Each weapon motor in our robot lies in a hinged cradle, and this plate is its hinged end. 2 a year.

Datum: the motor's axis, x across, y up, z toward the motor, with z = 0 on the plate's far face.

The motor's brush end is 32 mm across, ends at z 7 and needs air through its end. Four M3 tie screws, parallel to the axis at x ±14, y ±13.5, come from a second plate and clamp the motor; they reach z 0.8.

The hinge line is y -20, z 5. It runs between two frame rails 60 mm apart, each 4 mm thick with a 5.1 mm hole. The pivots are shoulder screws: 5 mm shoulder, 6 long, then 8 mm of M4.

The rotor passes at y 23, and the floor pan lies at y -34. A drive force of 13 N acts sideways, 81 mm from the hinge line. The cradle moves 3.5° in all and must swing freely.

The sideways drive force tries to twist the cradle between the rails: 13 × 81 = 1.05 N m. A wide hinge resists this best, so the foot of the plate has lugs 59.5 mm across, 0.25 mm short of each rail. The pivots then see only 1,053 / 59.5 = 18 N fore and aft.

Each pivot screw's shoulder seats 1.2 mm deep in the lug. Rail, gap and seat take up 5.45 mm of its 6 mm, so the screw can be tight while the cradle swings. The M4 thread alone would carry the side load badly.

The plate is 10 mm of 6061, milled. A seat 32 mm across and 3 mm deep holds the motor, and a 29 mm hole behind it lets air through. The tie screws thread into the plate itself. Above the lugs it narrows to 47.5 mm, with a flat top 18 mm above the axis, 5 mm under the rotor.

CAD program (CadQuery, mm):

```python
"""Pivot plate. Takes the motor's brush end: y up, z toward the motor."""

import math

import cadquery as cq

SIDES = (1, -1)
PITCH = {3: 0.5, 4: 0.7, 5: 0.8, 6: 1.0, 8: 1.25}
LEAD_IN = 0.5
INNER_X = 34  # outer face
INNER_WEB = 4
BLOCK_W = 2 * (INNER_X - INNER_WEB)
MOTOR_Z = 42
MOTOR_CAN_L = 32
MOTOR_BELL_D = 32
MOTOR_BELL_L = 20
PLATE_T = 10
PLATE_W = 47.5
PLATE_TOP = 18
PIVOT_PLATE_DROP = 25
PIVOT_Y, PIVOT_Z, NOSE_Y = 50, 22, 104  # NOSE_Y: the inner face of the second plate, where the tie screws come from
PIVOT_LUG_W = BLOCK_W - 0.5
PIVOT_LUG_H = 10
PIVOT_TAP = 10.7
PIVOT_HOLE_D = 5.1
PIVOT_SEAT = 1.2
BELL_SEAT = PIVOT_Y + PLATE_T / 2 - (NOSE_Y - MOTOR_CAN_L - MOTOR_BELL_L)
TIE_SCREWS = [(a * 14, b * 13.5) for a in SIDES for b in SIDES]


def drill_depth(size, depth):
    """The tap drill goes two pitches past the thread."""
    return depth + 2 * PITCH[size]


def plate_blank(drop):
    """A motor plate, about the motor's axis: round shoulders under a flat top."""
    lug_top = PIVOT_LUG_H - drop
    shoulder_x = math.sqrt((PLATE_W / 2) ** 2 - PLATE_TOP**2)
    return (
        cq.Workplane("XY")
        .moveTo(0, -drop)
        .lineTo(PIVOT_LUG_W / 2, -drop)
        .lineTo(PIVOT_LUG_W / 2, lug_top)
        .lineTo(PLATE_W / 2, lug_top)
        .lineTo(PLATE_W / 2, 0)
        .tangentArcPoint((shoulder_x, PLATE_TOP), relative=False)
        .lineTo(0, PLATE_TOP)
        .mirrorY()
        .extrude(PLATE_T)
        .edges("|Z")
        .edges(
            cq.selectors.BoxSelector(
                (-PLATE_W / 2 - 1, lug_top - 1, -1),
                (PLATE_W / 2 + 1, lug_top + 1, PLATE_T + 1),
            )
        )
        .fillet(3.5)
    )


BELL_VENT_D = 29

plate = (
    plate_blank(PIVOT_PLATE_DROP)
    .faces(">Z")
    .workplane(origin=(0, 0, PLATE_T))
    .cboreHole(BELL_VENT_D, MOTOR_BELL_D, BELL_SEAT)
)
plate = (
    plate.faces(">Z")
    .edges("%CIRCLE")
    .filter(lambda e: abs(e.radius() - MOTOR_BELL_D / 2) < 1e-3)
    .chamfer(LEAD_IN)
)
plate = (
    plate.faces(">Z")
    .workplane(origin=(0, 0, PLATE_T))
    .pushPoints(TIE_SCREWS)  # M3
    .hole(3)
)

PIVOT_BORES = [
    (4, PIVOT_TAP),
    (4 - PITCH[4], drill_depth(4, PIVOT_TAP)),
    (PIVOT_HOLE_D, PIVOT_SEAT),  # the screw's shoulder seats in the lug
]
for s in SIDES:
    mouth = cq.Workplane("YZ", origin=(s * PIVOT_LUG_W / 2, PIVOT_Z - MOTOR_Z, PLATE_T / 2))
    for d, depth in PIVOT_BORES:
        plate = plate.cut(mouth.circle(d / 2).extrude(-s * depth))

result = plate
```
